Four of these carry 30 A each from sprung contact fingers to a wire inside a busway plug, so 4,000 are needed a year. The part mounts on the rear face of a 6 mm insulating plate and passes through a slot 7.5 mm wide in it. Taking that rear face and the slot's middle as datum, an M3 nut and an M4 nut sit in the plate 10 mm to one side, 6 mm either side of the centre; the M4 one clamps the wire's ring terminal from behind, and nothing of the M3 screw may stand in the ring's way. Two fingers, 24 mm wide, are riveted back to back 29 mm in front of the datum with 3 mm rivets 12 mm apart. The duct's bar may come as near as 42 mm.

The part must conduct, hold two fingers and bolt to a plate, which an L of copper does in one piece. ETP copper, 24 x 2.5 mm, has 60 mm² of section. Across the two 3.1 mm rivet holes it is still 44 mm², or 0.7 A/mm², so the stab adds almost no heat.

The upright is 36 mm long: it leaves 7 mm beyond the rivets' centres and stops 6 mm short of the nearest bar. Its 2.5 mm passes the 7.5 mm slot with room for the bend, whose inside radius is one thickness.

The foot runs 16 mm to one side and lies flat on the plate's rear face. It has a 4.5 mm hole for the terminal screw and a 3.4 mm hole countersunk to 6.8, so that the M3 head sinks in and the ring terminal lies flat.

The blank is laser cut and folded; the foot's holes are drilled in a jig. Silver keeps the joints' resistance low.

CAD program (CadQuery, mm):

```python
"""Stab."""

import cadquery as cq

M4_HOLE = 4.5
STAB_T, STAB_W, STAB_LENGTH, STAB_FOOT, STAB_HOLES = 2.5, 24, 36, 16, (6, -10)
M3_HOLE, M3_SINK = 3.4, 6.8
FINGER_AT = 29

# The inside radius of the bend is one thickness.
bend_y, bend_z = -1.5 * STAB_T, STAB_T

result = (
    cq.Workplane("YZ")
    .moveTo(-STAB_FOOT, -STAB_T)
    .lineTo(bend_y, -STAB_T)
    .tangentArcPoint((STAB_T / 2, bend_z), relative=False)
    .lineTo(STAB_T / 2, STAB_LENGTH)
    .lineTo(-STAB_T / 2, STAB_LENGTH)
    .lineTo(-STAB_T / 2, bend_z)
    .tangentArcPoint((bend_y, 0), relative=False)
    .lineTo(-STAB_FOOT, 0)
    .close()
    .extrude(STAB_W / 2, both=True)
    .faces("<Z")
    .workplane(origin=(STAB_HOLES[0], STAB_HOLES[1], -STAB_T))
    .hole(M4_HOLE)
    .faces("<Z")
    .workplane(origin=(-STAB_HOLES[0], STAB_HOLES[1], -STAB_T))
    .cskHole(M3_HOLE, M3_SINK, 90)
    .faces(">Y")
    .workplane(origin=(0, 0, FINGER_AT))
    .pushPoints([(-STAB_HOLES[0], 0), (STAB_HOLES[0], 0)])
    .hole(3.1)
)
```
